Design the joint between a drone's leg and its skid, two per aircraft and 800 a year. Both are carbon tubes and cross at right angles: the skid, Ø10, runs straight through, and the leg, Ø15 outside and 13 inside, ends 12.9 mm above the skid's axis and has a 2.6 mm cross hole 26 mm above that axis, square to the skid. The leg leans 25° from upright, and the ground lies 11 mm below the skid's axis, on soft sleeves that the joint must not undercut. A hard landing puts 150 N upward on one end of the skid, 104 mm from the leg; wet grass and gravel are normal.

Apart from its cross holes the joint is round about the leg's axis, so I turn and bore it from 6061-T6 bar and drill the holes in a jig. It is then anodised, before any tube is bonded in, because bare aluminium corrodes against wet carbon.

The leg's socket is Ø15.1 and 23 mm deep, with 0.1 mm for adhesive. Its wall is 1.45 mm. A landing on one end bends the joint with 150 × 104 = 15,600 N·mm, which makes about 54 MPa in that wall. An M2.5 bolt through the 2.6 mm hole holds the leg if the bond fails.

Below, the body narrows from Ø18 to Ø16 round the 10.1 mm skid hole and ends 7.5 mm under the axis, which leaves 2.45 mm of metal beneath the middle of the skid hole. A 2 mm chamfer on the lower edge thins this to 0.45 mm at the hole's two mouths; with it, the leaning joint reaches 9.3 mm below the axis, so it stays 1.7 mm off the ground.

CAD program (OpenSCAD, mm):

```openscad
// Leg tee.

$fn = 96;

LEAD = 0.3;
TUB_Z = 242;
BOND = 0.1;
SPLAY = 25;
LEG_D = 15;
LEG_TUBE_L = 200;
SKID_D = 10;
FOAM_D = 22;
LEG_L = (TUB_Z - FOAM_D / 2) / cos(SPLAY);
MOUNT_D = 18;
MOUNT_SEAT = -42;
TEE_TOP = 36;
TEE_LOW = -7.5;
TEE_NECK = 16;
TEE_BOLT_Z = 26;
TEE_BOLT_D = 2.6;
TEE_SEAT = LEG_L + MOUNT_SEAT - LEG_TUBE_L;

// Revolves (radius, height) points about z.
module turned(profile) {
    rotate_extrude() polygon(profile);
}

TEE = [
    [0, TEE_LOW],
    [TEE_NECK / 2 - 2, TEE_LOW],
    [TEE_NECK / 2, TEE_LOW + 2],
    [TEE_NECK / 2, 4],
    [MOUNT_D / 2, 12],
    [MOUNT_D / 2, TEE_TOP - 0.8],
    [MOUNT_D / 2 - 0.8, TEE_TOP],
    [(LEG_D + BOND) / 2 + LEAD, TEE_TOP],
    [(LEG_D + BOND) / 2, TEE_TOP - LEAD],
    [(LEG_D + BOND) / 2, TEE_SEAT],
    [0, TEE_SEAT]
];

module tee() {
    difference() {
        turned(TEE);
        rotate([90, 0, 0])
            cylinder(d = SKID_D + BOND, h = 2 * MOUNT_D, center = true);
        translate([0, 0, TEE_BOLT_Z])
            rotate([0, 90, 0])
                cylinder(d = TEE_BOLT_D, h = 2 * MOUNT_D, center = true);
    }
}

tee();
```
